The machine's guard has framed doors, through which the operator watches hot soldering. This part fills one door frame.

From the middle of the frame:
- The frame's slots are 6.2 mm wide. Their floors are 513 mm apart across and 766 mm apart in height.
- The visible opening is 496 x 749 mm.
- A rubber channel runs round the edge: back 2 mm thick, lips 0.8 mm each before they are squeezed.

Requirements:
- Clear view; no splinters if struck.
- Stays in its frame when someone leans on the middle with 100 N.
- Room for growth over a 30 °C rise, in an aluminium frame.
- No holes; the frame carries handle and hinges.

Yearly need: 80.

Polycarbonate is clear and bends where glass or acrylic would break. The pane is routed from flat sheet on a vacuum table, which needs no tool of its own.

At 5 mm thick it leaves 0.6 mm a side in the slot, so the 0.8 mm rubber lips are squeezed by a quarter and grip without rattling.

Taking the rubber's 2 mm back off each end gives 509 x 762 mm. Over 30 °C the pane outgrows the aluminium by about 45 x 10⁻⁶ x 762 x 30 = 1.0 mm, half of it at each end, and the rubber gives way.

Leaned on with 100 N, the middle bows by about 0.015 x 100 x 496² / 27,800 = 13 mm. That draws each long edge in by about 0.5 mm, while 6.5 mm sits in the slot. The corners have a 3 mm radius.

CAD program (CadQuery, mm):

```python
"""Sash pane."""

import cadquery as cq

HALF = 600
DOOR_GAP = 3
PROFILE, GUARD_H, PANE_T = 40, 895, 5
SLOT = {  # T-slot profiles: opening, lip, cavity, shoulder, core, floor, core hole, corner void
    40: (8.2, 4.3, 20.4, 11.8, 8.8, 14.4, 6.8, 5.5),
    30: (6.2, 2.5, 15, 8.7, 6.5, 10.8, 5, 4)}
GUARD_IN = HALF - PROFILE
STILE = 30
STRIP_BACK = 2
SASH_W, SASH_H = GUARD_IN - 4, GUARD_H - 2 * PROFILE - 2 * DOOR_GAP


def in_sash(inset):
    """The outline that lies so far inside the floors of a door's slots."""
    rim = STILE + 2 * (SLOT[STILE][4] + inset)
    return cq.Sketch().rect(SASH_W - rim, SASH_H - rim).vertices().fillet(3).reset()


result = cq.Workplane("XY").placeSketch(in_sash(STRIP_BACK)).extrude(PANE_T)
```
